Oil mist and dust must stay out of a robot's electronics box, both at its lid and round seven push buttons that pass the lid. The box's rim is about 7 mm wide; its outer corners, as x, y and radius in mm, are (-92, 194, 52), (72, 194, 48), (72, 14, 80), (92, -44, 60), (92, -146, 46), (54, -190, 36), (-66, -190, 36), (-106, -140, 50), (-106, -44, 60) and (-92, 14, 80). Four M5 lid screws stand at x = -42 and 24, y = -177 and 181, in 16 mm bosses level with the rim. The buttons have fixed 16 mm guard rings, with the moving caps sunk inside them, on 20 mm bodies, whose shoulders lie level with the rim, at x = -30, 0 and 30 on y = 139 and 111, and at (30, 81). They stand on a 1.6 mm circuit board that is held only near its four corners, about 100 mm apart. The lid is flat above rim, bosses and buttons and closes to a 0.8 mm gap; nothing else passes the joint. Yearly need: 400.

Rim and button shoulders lie in one plane, so one flat sheet can seal both. A frame-shaped gasket would need seven separate rings for the buttons. Since nothing else passes the joint, the sheet stays closed across the middle and follows the box's outline.

NBR withstands oil mist. A thickness of 1 mm squeezed into the 0.8 mm gap gives 20% compression on the rim.

The button holes are 15.6 mm, 0.4 mm smaller than the guard rings, so that the rubber grips them as well as lying on the 2 mm wide shoulders. It is the grip that seals there: some 10 N in all bends the buttons' board by 0.2 mm, while squeezing the rubber on a single shoulder by 20% takes tens of newtons, so the shoulders give way instead. Mist and dust come without pressure, and the grip can hold them out. The screw holes are 5.5 mm, and about 10 mm of rubber remains between them and the nearest edge. The sheet is laser-cut, which needs no die for 400 a year.

The model, in FreeCAD:

```python
"""Lid gasket. It seals on the box's rim and round the buttons. z = 0 is the underside of the box, whose rim lies at z = 66."""

import math
import FreeCAD as App
import Part
from FreeCAD import Vector

CLEARANCE = {5: 5.5}
GASKET = 1
BOX = [(-92, 194, 52), (72, 194, 48), (72, 14, 80), (92, -44, 60), (92, -146, 46), (54, -190, 36), (-66, -190, 36), (-106, -140, 50), (-106, -44, 60), (-92, 14, 80)]
BOX_HEIGHT = 66
LID_SCREWS = [Vector(x, y, BOX_HEIGHT) for x in (-42, 24) for y in (-177, 181)]
RELEASE_AT = Vector(0, 95, BOX_HEIGHT)
BUTTONS = [(x, y) for y in (44, 16) for x in (-30, 0, 30)] + [(30, -14)]  # they release the brakes of axes 1 to 6, while the last is held
BUTTON = 16


def outline(points, z):
    """A face through corners (x, y, radius)."""
    corners, runs = [Vector(x, y, z) for x, y, radius in points], []
    for k, (x, y, radius) in enumerate(points):
        here = corners[k]
        a = (corners[k - 1] - here).normalize()
        b = (corners[(k + 1) % len(points)] - here).normalize()
        half = a.getAngle(b) / 2
        back = radius / math.tan(half)
        middle = here + (a + b).normalize() * (radius / math.sin(half) - radius)
        runs.append([here + a * back, middle, here + b * back])
    edges = []
    for run, following in zip(runs, runs[1:] + runs[:1]):
        edges.append(Part.Arc(*run).toShape())
        edges.append(Part.LineSegment(run[-1], following[0]).toShape())
    return Part.Face(Part.Wire(edges))


def rounds(places, diameter):
    """A plain bore through the gasket at each place."""
    return [Part.makeCylinder(diameter / 2, GASKET + 2, p - Vector(0, 0, 1)) for p in places]


gasket = outline(BOX, BOX_HEIGHT).extrude(Vector(0, 0, GASKET))
holes = rounds([RELEASE_AT + Vector(x, y, 0) for x, y in BUTTONS], BUTTON - 0.4)
holes += rounds(LID_SCREWS, CLEARANCE[5])

result = gasket.cut(holes)
Part.show(result)
```
